- Task: couples a servo's crank to a small camera head, so that both turn together through 90°.
- Both cranks have a 5 mm radius, and their axes are parallel and 18.5 mm apart. They work from 45° to 135° to the line between the axes.
- Datum: the servo crank's outer face. Its hole is 1.72 mm, through 1.4 mm of thickness.
- The head's hole is 1.8 mm. It begins 0.5 mm inward of the datum and ends 1.6 mm inward, where it opens into the hollow head.
- A fixed wall stands 1.5 mm outward of the datum. It is put on after the link.
- The servo stalls at 30 N·mm and is rated at 10 N·mm.
- No lubrication; 100,000 a year.

With the wall so close, the link needs no clips: it drops in sideways and the wall keeps it there. I make it a flat bar 1.2 mm thick, which leaves 0.3 mm of side play in the 1.5 mm gap. The pins are part of it, 1.6 mm thick, 1.9 mm long and 18.5 mm apart, with bevelled tips to find their holes.

At 45° the crank's lever is only 3.5 mm, so a stalled servo pulls with 30 / 3.54 = 8.5 N. The head's pin is loaded about 1.9 mm to the side of the bar's middle, which bends the 2 × 1.2 mm section. Pull and bending together come to about 37 MPa. Acetal bears that, and it runs dry in plastic holes. Round eyes of 3 mm back up the pins.

It is injection moulded in one piece, so there is nothing to rivet.

CAD program (CadQuery, mm):

```python
"""Tilt link."""

import cadquery as cq

CAMERA_Y = -53.5
LINK_PIN_D = 1.6
LINK_T = 1.2
SERVO_Y = -35

LINK_L = SERVO_Y - CAMERA_Y

ends = [(0, 0), (LINK_L, 0)]

link = (
    cq.Workplane("XY", origin=(0, 0, -LINK_T))
    .box(LINK_L, 2, LINK_T, centered=(False, True, False))
    .union(cq.Workplane("XY").pushPoints(ends).circle(1.5).extrude(-LINK_T))
)
pins = cq.Workplane("XY").pushPoints(ends).circle(LINK_PIN_D / 2).extrude(1.9)
link = link.union(pins).faces(">Z").edges().chamfer(0.25)

result = link
```
